The folding seat of an indoor care robot hangs on this shaft, which is pushed in from one side once the seat stands between its two supports. From the middle of the shaft, on both sides, a seat hub of 15 mm bore reaches from 118.5 to 138.5 mm with a set screw at 125.5 mm, and a bush of 15 mm bore from 140 to 151 mm; further out a gear with a set screw at 167 mm sits on the left, and an encoder sleeve with a flat 6.5 mm from the axis, from 154.5 to 166 mm, on the right. A sitter puts 4.06 kN on each bush through seat arms centred at 135 mm, the drive adds 14 N m, and 300 shafts are needed yearly.

Because the shaft goes in from one side through everything, it has one diameter and no shoulder. It is sawn from bright C45 bar, faced and chamfered, then ground to 14.96 mm so that it turns in the 15 mm bushes. Zinc plating protects it.

The arms load it 10.5 mm inboard of the middle of each bush: 4,060 × 10.5 = 43 N m. Where a flat takes 1 mm off the 15 mm round, that is about 140 MPa, against at least 340 MPa yield.

Four milled flats, all facing the same way and 6.5 mm from the axis, carry the torque. The inner pair runs from 119.5 to 131.5 mm under the hubs' set screws. The outer pair runs from 154 mm to the ends at 172 mm, under the gear's screw and in the encoder sleeve. The bushes between them run on full round steel.

The part in build123d (millimetres):

```python
"""Seat shaft."""

import math
from build123d import *

SEAT_SHAFT, SEAT_SHAFT_FLAT, SEAT_SHAFT_HALF = 15, 14, 172
SEAT_ARM_X = 132.5
GEAR_X = 152
SIDES = (1, -1)


def span(x0, x1, y0, y1, z0, z1):
    """A block between its faces."""
    return Solid.make_box(abs(x1 - x0), abs(y1 - y0), abs(z1 - z0), Plane((min(x0, x1), min(y0, y1), min(z0, z1))))


def rounded(corners, radius=0):
    """A polygon with round corners; a corner may give its own radius as a third number."""
    p, ends, arcs = [Vector(*c[:2]) for c in corners], [], []
    for k, corner in enumerate(corners):
        a, b = (p[k - 1] - p[k]).normalized(), (p[(k + 1) % len(p)] - p[k]).normalized()
        r, half = corner[2] if len(corner) > 2 else radius, math.radians(a.get_angle(b)) / 2
        ends.append((p[k] + a * r / math.tan(half), p[k] + b * r / math.tan(half)))
        if (ends[-1][0] - ends[-1][1]).length > 0.01:
            arcs.append(Edge.make_three_point_arc(ends[-1][0], p[k] + (a + b).normalized() * (r / math.sin(half) - r), ends[-1][1]))
    face = Face(Wire(arcs + [Edge.make_line(a[1], b[0]) for a, b in zip(ends, ends[1:] + ends[:1]) if (a[1] - b[0]).length > 0.001]))
    return face if face.normal_at().Z > 0 else -face


def turned(profile):
    """The half section of a round piece, from diameters and heights."""
    return Plane.XZ * rounded([(d / 2, z) for d, z in profile])


SHAFT_D = SEAT_SHAFT - 0.04
SHAFT_PROFILE = [(0, -SEAT_SHAFT_HALF), (SHAFT_D - 1.6, -SEAT_SHAFT_HALF), (SHAFT_D, 0.8 - SEAT_SHAFT_HALF), (SHAFT_D, SEAT_SHAFT_HALF - 0.8), (SHAFT_D - 1.6, SEAT_SHAFT_HALF), (0, SEAT_SHAFT_HALF)]
SHAFT_FLATS = [(SEAT_ARM_X - 13, SEAT_ARM_X - 1), (GEAR_X + 2, SEAT_SHAFT_HALF)]  # from and to, on each side

with BuildPart() as part:
    revolve(turned(SHAFT_PROFILE), Axis.Z)
    add([span(SEAT_SHAFT_FLAT - SEAT_SHAFT / 2, 9, -9, 9, s * a, s * b) for a, b in SHAFT_FLATS for s in SIDES], mode=Mode.SUBTRACT)

result = part.part
```
